- Sliding rod of an electric actuator: it carries the load from a nut carrier at the rear to an eye at the front.
- 32 kN in push and pull; 300 mm stroke at 16 mm/s.
- Front neighbour: stainless eye, 44.5 mm across, with an M38 × 1.5 male spigot 16 long and a flat shoulder.
- Rear neighbour: stainless carrier, 44.45 mm outside, with a plain spigot 37.94 × 8 and a 1.5 mm bevel at its shoulder.
- The two shoulders stand 346.8 mm apart.
- Outside: seals for a 44.45 mm rod, and a plastic bush bored 44.75. Both are passed over the front end after the eye is fitted. At full stroke the joint with the carrier lies 1.6 mm inside the bush.
- Inside: a 34.6 mm plastic guide on the screw's tip slides along the bore.
- Exposed to rain, mud and salt; no water may enter by the front joint.
- 4,000 a year.

Salt and a running seal call for a corrosion-proof, smooth surface, and both neighbours are stainless. I use drawn 304 tube, turned at the ends, then ground centreless to 44.45 mm and polished. The 35 mm bore gives the tip guide 0.2 mm of clearance all round.

In front, an M38 × 1.5 thread carries the load and a TIG seam locks and seals it. The end is turned down to 42.6 mm, with a small round lip that the arc melts into the bead. The lip reaches 43.6 mm, below the rod's surface, so seals and bush still pass over. This neck is the weakest section: 291 mm², or 110 MPa at 32 kN in push.

At the rear, a 38 mm socket, 8.3 mm deep, centres the carrier's spigot, and a 1.5 mm bevel matches the carrier's for a butt weld. The seam goes through to the spigot and is dressed flush, since the bush runs over it with only 0.15 mm of clearance all round. The wall there has 418 mm² and sees 77 MPa.

The model, in build123d:

```python
"""Rod."""

import math
from build123d import *

X_ROD_END = -406.8
ROD_D = 44.45
WELD_NECK, BEAD, BEAD_RISE, WELD_TAPER = 42.6, 2.8, 0.5, 6.5
ROD_THREAD, ROD_THREAD_LENGTH, ROD_BORE = 38, 16, 35
CARRIER_SPIGOT = 38
SPIGOT_LENGTH = 8
WELD_BEVEL = 1.5
X_ROD = -60


def turned(profile):
    """A solid of revolution about Z from (radius, z) corners."""
    with BuildPart(mode=Mode.PRIVATE) as part:
        with BuildSketch(Plane.XZ):
            Polygon(*profile, align=None)
        revolve(axis=Axis.Z)
    return part.part


def chamfered(corners):
    points = []
    for before, (r, z, *size), after in zip([corners[-1], *corners], corners, [*corners[1:], corners[0]]):
        for other in (before, after) if size else (None,):
            share = size[0] / math.dist((r, z), other[:2]) if size else 0
            points.append((r + (other[0] - r) * share, z + (other[1] - z) * share) if size else (r, z))
    return points


def revolved(corners):
    """A half section with its chamfers, revolved about Z."""
    return turned(chamfered(corners))


ROD_LENGTH = X_ROD - X_ROD_END
RELIEF = 3
ROD_SECTION = [(ROD_BORE / 2, ROD_THREAD_LENGTH + RELIEF), (ROD_THREAD / 2 + 0.1, ROD_THREAD_LENGTH + RELIEF), (ROD_THREAD / 2 + 0.1, ROD_THREAD_LENGTH),
               (ROD_THREAD / 2, ROD_THREAD_LENGTH), (ROD_THREAD / 2, 0, 0.2),  # thread and relief
               (WELD_NECK / 2, 0), (WELD_NECK / 2, BEAD), (ROD_D / 2, WELD_TAPER),
               (ROD_D / 2, ROD_LENGTH, WELD_BEVEL), (CARRIER_SPIGOT / 2, ROD_LENGTH, 0.3), (CARRIER_SPIGOT / 2, ROD_LENGTH - SPIGOT_LENGTH - 0.3),
               (ROD_BORE / 2, ROD_LENGTH - SPIGOT_LENGTH - 0.3, 0.5)]  # bevel and socket for the carrier

with BuildPart() as part:
    add(revolved(ROD_SECTION))
    # a round lip, which the arc fuses to the seam's bead
    with BuildSketch(Plane.XZ):
        with BuildLine():
            arc = ThreePointArc((WELD_NECK / 2, 0), (WELD_NECK / 2 + BEAD_RISE, BEAD / 2), (WELD_NECK / 2, BEAD))
            Line(arc @ 1, arc @ 0)
        make_face()
    revolve(axis=Axis.Z)

result = part.part
```
